The control electronics of an amphibious crawler sit on a floor plate; this part closes over them. 60 a year.

Datum: floor's sealing face, centreline, front pair of mounting screws; y aft, in mm.
- Contents: x ±21, y 8 to 173, up to 13 high with their leads.
- Floor, 4 thick: M2.5 clearance holes at x = ±29.3, y = 30, 65, 100, 135, used from below. M3 clearance holes at x = ±29.3, y = 0 and 180, over threads in the supports beneath.
- Supports stand 5.3 ahead of the datum. A housing wall starts at y = 185; its top is 16 high, and ours should not stand above it.
- Camera connector: M10 x 1, in the front face, 8 above the datum.
- A lifting loop of 6 mm rod may come to rest on top.
- Nitrogen inside, 1 bar at most; sewage outside to 5 m.

This is a pressure lid with a low roof. I mill it from solid 6061-T6 and hard anodise it, which avoids welds in a sealed wall.

It is 66 mm wide, 189.7 long and 16 high. The room is 46 x 172 mm and 13.5 high, which leaves a 2.5 mm roof. At 1 bar that roof sees about 0.75 x 0.1 x (46/2.5)² = 25 MPa even if its edges gave no stiffness.

The side walls are 10 mm thick because they hold a seal and screws side by side. The O-ring groove lies next to the room; the M2.5 threads are outside it and blind. The front wall is 9 mm, for the connector's thread.

Four long M3 screws pass through the corners. Their heads sit in pockets 3 mm deep and finish flush with the top. The top edge has a 1 mm chamfer.

CAD program (build123d, mm):

```python
"""Bay. The brief's datum lies at x = 0, y = -70, z = 27 here."""

from collections import namedtuple
from functools import cache
from build123d import *

PITCH = {2: 0.4, 2.5: 0.45, 3: 0.5, 4: 0.7, 5: 0.8}
CLEARANCE = {2: 2.4, 2.5: 2.9, 3: 3.4, 4: 4.5, 5: 5.5}
COUNTERBORE = {2: 4.4, 2.5: 5.1, 3: 6.1, 4: 7.8, 5: 9.5}
SUNK_HEAD = 2.24  # ISO 10642, times the thread
GROOVE_W = 2
GROOVE_H = 1.15
LAND = 2.4
GLAND_D = 10
BOX_HALF = 33
BOX_STEP_Y = 115
BOX_STEP = 23
BOX_TOP = 43
BAY_Y0 = -75
BAY_FLOOR = 27
BAY_SCREW_X = 29.3
BAY_LEAD_Z = 35
BAY_ROOM = (-23, 23, -66, 106, 5)
PLANES = {"x": Plane.YZ, "y": Plane(origin=(0, 0, 0), x_dir=(1, 0, 0), z_dir=(0, -1, 0)), "z": Plane.XY}


def outline(points):
    """A closed sketch through (u, v) or (u, v, corner radius)."""
    with BuildSketch(mode=Mode.PRIVATE) as sketch:
        with BuildLine():
            Polyline(*[p[:2] for p in points], close=True)
        make_face()
        for u, v, radius in (p for p in points if len(p) == 3 and p[2]):
            fillet(sketch.vertices().sort_by_distance((u, v, 0))[0], radius)
    return sketch.sketch


def rect(u0, u1, v0, v1, r=0):
    return outline([(u0, v0, r), (u1, v0, r), (u1, v1, r), (u0, v1, r)])


def panel(w, h, r=0, at=(0, 0)):
    return rect(at[0] - w / 2, at[0] + w / 2, at[1] - h / 2, at[1] + h / 2, r)


def grown(shape, by):
    with BuildSketch(mode=Mode.PRIVATE) as sketch:
        add(shape)
        offset(amount=by)
    return sketch.sketch


def pad(axis, sketch, lo, hi, mode=Mode.ADD):
    """Extrudes a sketch along an axis; it is drawn in the other two, in the order x, y, z."""
    plane = PLANES[axis].offset(-hi if axis == "y" else lo)
    extrude(plane * sketch, amount=hi - lo, dir=plane.z_dir, mode=mode)


def pocket(axis, sketch, lo, hi):
    pad(axis, sketch, lo, hi, Mode.SUBTRACT)


def groove(axis, path, face, into):
    """A face groove for an O-ring that follows a sketch's edge."""
    pocket(axis, grown(path, GROOVE_W / 2) - grown(path, -GROOVE_W / 2), *sorted((face, face + into * GROOVE_H)))


def turn(sketch, mode=Mode.ADD):
    revolve(PLANES["y"] * sketch, Axis.Z, mode=mode)


def rim(part, axis, end):
    """The outer edges of a piece's first (0) or last (-1) face along an axis."""
    return [e for f in part.faces().filter_by(axis).group_by(axis)[end] for e in f.outer_wire().edges()]


def facing(way, level, points=((0, 0),), spin=0):
    """Places on the plane square to an axis at that level, with their z along way."""
    k, normal = "xyz".index(way[1]), [0, 0, 0]
    normal[k] = 1 if way[0] == "+" else -1
    return [Location(Plane([*p[:k], level, *p[k:]], x_dir=(0, 1, 0) if k == 0 else (1, 0, 0), z_dir=normal)) * Rot(0, 0, spin) for p in points]


def on(frames, places=(Pos(),), z=0):
    return [frame * place * Pos(0, 0, z) for frame in frames for place in places]


def cut(places, tool):
    add([place * tool for place in places], mode=Mode.SUBTRACT)


def bore(places, d, depth, lead=0, above=0.0):
    """Holes down from each place, with a lead-in chamfer if given."""
    mouth = [(d / 2, -lead), (d / 2 + lead, 0), (d / 2 + lead, above + 0.01)] if lead else [(d / 2, above)]
    with BuildPart(mode=Mode.PRIVATE) as tool:
        turn(outline([(0, -depth), (d / 2, -depth), *mouth, (0, mouth[-1][1])]))
    cut(places, tool.part)


def thread(places, d, depth, pitch=None):
    """Tapped holes, and the core drill's run beyond the thread."""
    pitch = pitch or PITCH[d]
    bore(places, d, depth)
    bore(places, round(d - pitch, 2), depth + 1.6 * pitch)


Screws = namedtuple("Screws", "kind d length grip places")
CAP, BUTTON, SUNK = "ISO4762", "ISO7380", "ISO10642"


def clear(screws, sunk=0.0):
    """Clearance holes, counterbored that far above the heads' seat."""
    r, head = CLEARANCE[screws.d] / 2, SUNK_HEAD * screws.d / 2
    if screws.kind == SUNK:
        bore(screws.places, 2 * r, screws.grip + 0.5, head - r, sunk)
        return
    bore(screws.places, 2 * r, screws.grip + 0.5)
    if sunk:
        bore(on(screws.places, z=sunk), COUNTERBORE[screws.d], sunk)


def tap(screws, through=0.0):
    thread(on(screws.places, z=0.3 - screws.grip), screws.d, 0.3 + (through or screws.length - screws.grip + 1.5 * PITCH[screws.d]))


BAY_CORNERS = [(x, y) for x in (-BAY_SCREW_X, BAY_SCREW_X) for y in (BAY_Y0 + 5, BOX_STEP_Y - 5)]
BAY_SCREWS = Screws(CAP, 3, 25, 17, facing("+z", BOX_STEP + 17, BAY_CORNERS))
BAY_FLOOR_SCREWS = Screws(BUTTON, 2.5, 10, BAY_FLOOR - BOX_STEP, facing("-z", BOX_STEP, [(x, y) for x in (-BAY_SCREW_X, BAY_SCREW_X) for y in (-40, -5, 30, 65)]))
BAY_SEAL = grown(rect(*BAY_ROOM), LAND - 0.2)
BAY_PLAN = rect(-BOX_HALF, BOX_HALF, BAY_Y0, BOX_STEP_Y - 0.3, 2)
BAY_SOCKET = facing("-y", BAY_Y0, [(0, BAY_LEAD_Z)])


@cache
def make_bay():
    with BuildPart() as bay:
        pad("z", BAY_PLAN, BAY_FLOOR, BOX_TOP)
        chamfer(rim(bay, Axis.Z, -1), 1)
        for x, y in BAY_CORNERS:
            pocket("z", panel(14, 14, 3.3, (x + 3.7 * x / abs(x), y + 3.7 * y / abs(y))), BOX_STEP + BAY_SCREWS.grip, BOX_TOP)
        pocket("z", rect(*BAY_ROOM), BAY_FLOOR, BOX_TOP - 2.5)
        groove("z", BAY_SEAL, BAY_FLOOR, 1)
        bore(BAY_SOCKET, GLAND_D, 10)
        clear(BAY_SCREWS)
        tap(BAY_FLOOR_SCREWS)
    return bay.part


result = make_bay()
```
